We need an earthed enclosure for the 120 V and 24 V controls, set into the high-voltage bay but served from the cable bay through a window in the barrier. One per cabinet, 150 a year.

Depths run back from the barrier's rear face, heights up from the shelf rail's top, widths from the window's middle.

- Window: 300 wide, from 170 to 430 high.
- Shelf rail: 47 deep, directly behind the barrier; it carries the box.
- DIN rail: 300 long, welded to the back wall at height 300. Its devices fill 279 mm of width, stand up to 130 mm off the wall and weigh 2.8 kg with the rail.
- Wiring: bundles of up to 16 mm pass both sides at depth 81, height 160, in grommets with a 25 mm groove. Looms are tied inside and along the outside of the left wall, seen from the cable bay.
- An M8 earth point, within reach of the window.
- Live bus bars lie 416 mm deep. Keep 160 mm of air to them.

What matters is a metal wall between low-voltage wiring and the live bay, with all devices reachable through one window. A tray of 2 mm mild steel does it. It is laser cut, bent up on four sides, welded at its two lower corners and to the shelf rail, and painted with the frame. Its open side faces the barrier with a 0.5 mm gap.

- **Width 320:** the walls' inner faces stand 8 mm outside the window on each side, and the 279 mm of devices fit between them.
- **Height 440:** it starts on the shelf rail and ends 10 mm above the window.
- **Depth 160:** the deepest device takes 130 mm and the sheet 2, so 28 mm stay free in front. The back is still 416 - 160.5 = 255.5 mm from the bus.
- **Holes:** 25 mm in both sides for the grommets, 9 mm in the back for the earth bolt, and four pairs of 7 mm holes, 14 mm apart, for cable ties.
- **Corners:** both lower corner seams are welded before painting, 20 mm each at front, middle and back. Without these welds the side walls are not joined to the bottom wall, so the box hangs on that 2 mm sheet alone, free for 113.5 mm behind the shelf rail. A push of 50 N on the DIN rail, 300 mm up, then tips it by 50 × 300 × 113.5 / (210,000 × 210) = 0.039 rad, or 12 mm at the DIN rail. Once welded, the side walls bridge the free sheet on edge, with 2 × 2 × 435³ / 12 = 27 million mm⁴ against its 210. They carry the push to the front welds, which lie above the shelf rail. With a throat of 1.2 mm, these take 50 × 300 / (2 × 1.2 × 20² / 6) = 94 MPa, and the steel yields at 235.

The model, in CadQuery:

```python
"""Control box, lying on its back.

The origin is in the middle of the back's outer face: 160.5 deep and 220 high by the brief's datums.
Seen from the cable bay, x runs to the right and y up; z runs toward the barrier.
BAY_X, SHELF_Z, CONTROL_Y and CONTROL_Z are places in the cabinet: the barrier's rear face, the shelf rail's top and the window's middle.
"""

import cadquery as cq

THIN = 2
CLEAR = {4: 4.5, 6: 6.6, 8: 9, 10: 11, 12: 13.5}  # clearance hole for each thread
BAY_X = 521
SHELF_Z = 770
CONTROL_Y = 609.6
CONTROL_Z = 1070
CONTROL_BOX = (320, 440, 160)

BOX_BACK, BOX_SIDE, BOX_Z, BOX_WIRE_X = BAY_X - 0.5 - CONTROL_BOX[2], CONTROL_BOX[0] / 2, SHELF_Z + CONTROL_BOX[1] / 2, 440
GROMMET_HOLE, TIE_HOLE, TIE_PITCH = 25, 7, 14
BOX_WIREWAY = (BOX_WIRE_X, 930)
BOX_STUD = (CONTROL_Y + 70, CONTROL_Z - 85)


def folded(length, width, depth, t):
    """A sheet on z = 0 with its two edges at the ends of x folded up, relieved at the corners."""
    bend = 2 * t
    middle = width - 2 * (bend + 0.5)
    inside = (
        cq.Workplane("XY", origin=(0, 0, t))
        .box(length - 2 * t, middle, depth, centered=(True, True, False))
        .edges("|Y and <Z")
        .fillet(t)
    )
    walls = (
        cq.Workplane("XY", origin=(0, 0, bend + 0.5))
        .pushPoints([(-(length - t) / 2, 0), ((length - t) / 2, 0)])
        .rect(t, width - 2 * (t + 0.3))
        .extrude(depth - bend - 0.5)
    )
    return (
        cq.Workplane("XY")
        .box(length, middle, depth, centered=(True, True, False))
        .edges("|Y and <Z")
        .fillet(bend)
        .cut(inside)
        .union(walls)
    )


def pan(length, width, depth, t):
    """A sheet on z = 0 with its four edges folded up, relieved at the corners."""
    ends = folded(width, length, depth, t).rotate((0, 0, 0), (0, 0, 1), 90)
    return folded(length, width, depth, t).union(ends)


def tie_pairs(*places):
    """The pairs of holes for cable ties, set apart along the sketch's second axis about each place."""
    return [(u, v + s * TIE_PITCH / 2) for u, v in places for s in (-1, 1)]


wire_y, wire_z = BOX_WIREWAY[1] - BOX_Z, BOX_WIREWAY[0] - BOX_BACK

grommets = (
    cq.Workplane("YZ")
    .center(wire_y, wire_z)
    .circle(GROMMET_HOLE / 2)
    .extrude(BOX_SIDE, both=True)
)
stud = (
    cq.Workplane("XY")
    .center(BOX_STUD[0] - CONTROL_Y, BOX_STUD[1] - BOX_Z)
    .circle(CLEAR[8] / 2)
    .extrude(THIN)
)

# cable ties through pairs of holes
back_ties = (
    cq.Workplane("XY")
    .pushPoints(tie_pairs((60, wire_y)))
    .circle(TIE_HOLE / 2)
    .extrude(THIN)
)
top_ties = (
    cq.Workplane("XZ", origin=(0, CONTROL_BOX[1] / 2, 0))
    .pushPoints(tie_pairs((0, BOX_WIRE_X + 30 - BOX_BACK)))
    .circle(TIE_HOLE / 2)
    .extrude(THIN)
)
side_ties = (
    cq.Workplane("YZ", origin=(-BOX_SIDE, 0, 0))
    .pushPoints(tie_pairs(*((CONTROL_Z + z - BOX_Z, wire_z) for z in (-60, 100))))
    .circle(TIE_HOLE / 2)
    .extrude(THIN)
)

# both lower corner seams, between side walls and bottom wall, are welded: 20 each at front, middle and back
result = (
    pan(*CONTROL_BOX, THIN)
    .cut(grommets)
    .cut(stud)
    .cut(back_ties)
    .cut(top_ties)
    .cut(side_ties)
)
```
